The wire of a motor's coils must not touch the ends of its steel stack. One insulator goes on each end, 10,000 a year in all.

Datum: stack face, z = 0, outward positive; a tooth at 0° and every 30°, 10 mm wide. Slot liners stand out 2.5 mm beside each tooth, 5.05 from its middle. Coils lie between radii 38.3 and 51.9; their heads build up 3.4 mm at the inner end and 7.0 at the outer.

At the rear it holds 24 wire pins, 1.2 mm thick, two per tooth, 54.2 out along the tooth and 6 to each side. It also carries a connection board at z = 13 on three 2.2 × 6.5 tapping screws at radius 54.7, at 0°, 120° and 240°.

Keep between radii 35 and 59. In front, a flange's rim ends at z = 7, inner radius 57.7, and may serve as a stop. The winding reaches 155 °C at most and is varnished.

PPS-GF40 stands the heat and moulds thin walls, and one tool serves both ends. The mould parts at the stack face, so everything rises from there, the tall walls with draft.

A saddle 9.6 wide covers each tooth and drops between the liner ends, which centre and clock the piece. It is 3 mm thick, 0.5 above the liners, and its edges are rounded to 1 mm. The liners stand outside this round, so the wire makes most of its bend over their cut ends. It still touches only plastic, but its enamel there must be looked at on the first coils wound. The coil heads then reach 6.4 mm at the inner end and 10 at the outer. Guards 9.5 high and a rim 10.5 high hold them in.

The pins stand in bosses on the rim, in 1.3 mm holes 3.5 deep. They are set in epoxy, because a press fit would split this filled plastic. Three posts 13 high take the board, with 1.8 mm pilot holes.

Outside each tooth a small rib ends at z = 6.5. In front it would meet the flange's rim after 0.5 mm if the varnish let go. One rib takes the gate, whose mark stays clear of the housing.

The part in build123d (millimetres):

```python
"""End insulator. Its saddles lie on the teeth, between the ends of the slot liners, which centre and clock it. At the rear its bosses take the pins and the board."""

import math
from build123d import *

DRAFT_IN = 3
REGISTER_L = 7
FLANGE_T = 14
STACK_Z = -28
SLOTS = 12
TOOTH_W = 10
HALF_SLOT = 180 / SLOTS
SADDLE_T, GUARD_AT, GUARD_T, GUARD_W, GUARD_H = 3, 35.8, 2.2, (13.6, 9.8), 9.5
RIM_R, RIM_T, RIM_H, RIM_FOOT_R = 54.4, 2, 10.5, 57.5
STOP_W, STOP_R, STOP_PLAY = 2, 58.3, 0.5  # ribs on the insulator, which stand just off the flange's register; the gate's vestige on one clears the housing
POST_D, POST_H, POST_R, POST_ANGLES = 4.6, 13, 54.7, (0, 120, 240)  # the board is screwed to these
POST_PILOT = 1.8
POST_DEEP = 6
TERMINAL_AT = (54.2, 6)  # a coil's two pins: along the tooth and to each side
TERMINAL_D = 1.2
TERMINAL_IN = 3.5
TERMINAL_BOSS = 3.2
TERMINAL_PLAY = 0.1  # the pins are set in epoxy: a tight one would split the filled plastic
MIN_Z = (Align.CENTER, Align.CENTER, Align.MIN)
MAX_Z = (Align.CENTER, Align.CENTER, Align.MAX)


def lean(height, degrees):
    return abs(height) * math.tan(math.radians(degrees))


def polar(radius, degrees):
    return radius * math.cos(math.radians(degrees)), radius * math.sin(math.radians(degrees))


def swung(x, y, degrees):
    return polar(math.hypot(x, y), math.degrees(math.atan2(y, x)) + degrees)


def both_sides(corners):
    """Corners on one side of the x axis, and back along the other."""
    return [*corners, *[(x, -y, *r) for x, y, *r in corners[::-1]]]


def outline(corners, plane=Plane.XY):
    """A face from corners (x, y), or (x, y, radius) where one is rounded."""
    with BuildSketch(plane) as sketch:
        Polygon(*[c[:2] for c in corners], align=None)
        for x, y, radius in (c for c in corners if len(c) > 2):
            fillet(sketch.vertices().sort_by_distance((x, y, 0))[0], radius)
    return sketch.sketch


def turned(corners):
    """A body of revolution about z from corners (r, z)."""
    with BuildPart() as body:
        revolve(outline(corners, Plane.XZ), Axis.Z)
    return body.part


def boss(d, height, draft=DRAFT_IN):
    """A drafted boss that stands on z = 0."""
    return turned([(0, 0), (d / 2 + lean(height, draft), 0), (d / 2, height, 0.5), (0, height)])


STOP_H = -FLANGE_T - REGISTER_L - STACK_Z - STOP_PLAY
POSTS = [polar(POST_R, a) for a in POST_ANGLES]
TERMINALS = [[swung(TERMINAL_AT[0], way * TERMINAL_AT[1], 2 * HALF_SLOT * k) for way in (-1, 1)] for k in range(SLOTS)]

slope = lean(RIM_H, 1)
with BuildPart() as tooth:
    extrude(outline([(-TOOTH_W / 2 + 0.2, 0), (TOOTH_W / 2 - 0.2, 0), (TOOTH_W / 2 - 0.2, SADDLE_T, 1), (-TOOTH_W / 2 + 0.2, SADDLE_T, 1)], Plane.YZ.offset(GUARD_AT + 0.5)),
            RIM_R + 0.5 - GUARD_AT, dir=(1, 0, 0))
    loft([outline(both_sides([(GUARD_AT + d, GUARD_W[0] / 2 - 2 * d), (GUARD_AT + GUARD_T - d, GUARD_W[1] / 2 - d)]), Plane.XY.offset(z))
          for z, d in ((0, 0), (GUARD_H, lean(GUARD_H, 1)))], ruled=True)
    loft([outline(both_sides([(RIM_R + 1, STOP_W / 2 - d), (STOP_R - d, STOP_W / 2 - d)]), Plane.XY.offset(z)) for z, d in ((0, 0), (STOP_H, lean(STOP_H, 1)))], ruled=True)
    with Locations(*TERMINALS[0]):
        Cone(TERMINAL_BOSS / 2 + lean(RIM_H, 0.5), TERMINAL_BOSS / 2, RIM_H, align=MIN_Z)
with BuildPart() as insulator:
    add(turned([(RIM_R, 0), (RIM_FOOT_R, 0), (RIM_FOOT_R, 1.5), (RIM_R + RIM_T + slope, 1.5, 0.5), (RIM_R + RIM_T, RIM_H), (RIM_R + slope, RIM_H)]))
    with PolarLocations(0, SLOTS):
        add(tooth.part)
    with Locations(*POSTS):
        add(boss(POST_D, POST_H, 1))
    with Locations(*[(x, y, POST_H) for x, y in POSTS]):
        Cone(POST_PILOT / 2 - lean(POST_DEEP, 0.5), POST_PILOT / 2, POST_DEEP, align=MAX_Z, mode=Mode.SUBTRACT)
    with Locations(*[(x, y, RIM_H) for pair in TERMINALS for x, y in pair]):
        Hole((TERMINAL_D + TERMINAL_PLAY) / 2, TERMINAL_IN)

result = insulator.part
```
